The counterweight of a tonearm needs a scale that can be set to zero on its own and then turns along with the weight.

It goes on a round nose at the weight's front. Datum: the nose's front face. The nose is 15.8 mm across and 4.5 mm long, and behind it the weight is 33 mm across. A soft silicone O-ring lies in a groove of the nose, centred 2.3 mm from the datum, and stands out to 17 mm across. It is the only thing that holds the scale, both against falling off and against turning. The scale must slip on it before the weight itself turns.

One turn of the weight is 3.9 g. The owner reads steps of 0.1 g from the front, and grips the edge with two fingers. 3,000 a year, for indoor use.

Forty marks to a turn make each one 0.1 g. Every fifth is longer, for half grams. They are sunk 0.3 mm into the front face. The eight long marks are all alike, and without figures the owner could not tell which one is zero, or 1.5 g from 2 g, without counting. So every second long mark has a figure, 0 to 3 clockwise as seen from the front, 2 mm high and sunk 0.3 mm into the free face outside the marks. The scale also needs a fixed line to be read against. That is asked of the designer of the stub that the weight turns on: a line along the stub's top, 0.5 mm wide and 0.3 mm deep. Marks, figures and grip come free from a mould, so the ring is injection-moulded in ABS, which is also light enough not to disturb the balance.

The bore carries a shallow groove at 2.3 mm, 16.8 mm across at its deepest and about 16.4 mm beside it. The O-ring snaps into it and is squeezed by only 0.1 mm, so the ring stays on but slips under light fingers. The groove is shallow enough to strip off the mould's core.

Outside, the ring is 33 mm across, flush with the weight, and has 80 small flutes at its front edge. It is 4.4 mm long, 0.1 mm less than the nose, so it does not rub on the weight behind it. The back is hollow, which leaves walls of about 1.5 to 1.8 mm.

CAD program (FreeCAD, mm):

```python
"""Scale ring."""

import FreeCAD as App
import Part
from FreeCAD import Vector

WEIGHT_D = 33
SCALE_T = 4.5
SCALE_TICKS = 40
SCALE_RING_Z = 2.3

# Strokes of the figures, 2 high and 1.2 wide: (up, across) from the figure's middle, then height and width
HEAD, WAIST, FOOT = [(up, 0, 0.3, 1.2) for up in (0.85, 0, -0.85)]
LEFT, STEM, RIGHT = [(0, across, 2, 0.3) for across in (-0.45, 0, 0.45)]
FLAG, UPPER_RIGHT, LOWER_LEFT = (0.85, -0.15, 0.3, 0.6), (0.425, 0.45, 1.15, 0.3), (-0.425, -0.45, 1.15, 0.3)
FIGURES = [(HEAD, FOOT, LEFT, RIGHT), (FLAG, STEM, FOOT), (HEAD, UPPER_RIGHT, WAIST, LOWER_LEFT, FOOT), (HEAD, WAIST, FOOT, RIGHT)]
FIGURE_R = 14.25  # midway between the long marks and the rim

Z = Vector(0, 0, 1)


def turned(*points):
    """A solid of revolution about z from (radius, height) points."""
    outline = [Vector(radius, 0, height) for radius, height in points]
    return Part.Face(Part.makePolygon(outline + outline[:1])).revolve(Vector(), Z, 360)


def polar(shape, count):
    """Copies of a shape, evenly spread about z."""
    return [shape.rotated(Vector(), Z, 360 / count * i) for i in range(count)]


r, h = WEIGHT_D / 2, SCALE_T - 0.1
ring = turned((8.25, 0), (r - 0.6, 0), (r - 0.1, 0.5), (r, h), (r - 1.7, h), (r - 1.8, 1.8), (9.9, 1.8), (9.8, h), (8.12, h),
              (8.17, SCALE_RING_Z + 0.8), (8.39, SCALE_RING_Z), (8.2, SCALE_RING_Z - 0.8))  # the bore snaps over the O-ring
ring = ring.cut(polar(Part.makeCylinder(0.45, 2.5, Vector(r + 0.1, 0, 0)), 80))
for count, length in ((SCALE_TICKS, 2), (SCALE_TICKS // 5, 3.8)):
    tick = Part.makeBox(length, 0.45, 0.3, Vector(8.8, -0.45 / 2, 0))
    ring = ring.cut(polar(tick, count))
for number, figure in enumerate(FIGURES):  # seen from the front, growing angles run clockwise
    for up, across, height, width in figure:
        stroke = Part.makeBox(height, width, 0.3, Vector(FIGURE_R + up - height / 2, across - width / 2, 0))
        ring = ring.cut(stroke.rotated(Vector(), Z, 90 * number))

result = ring.removeSplitter()
Part.show(result)
```
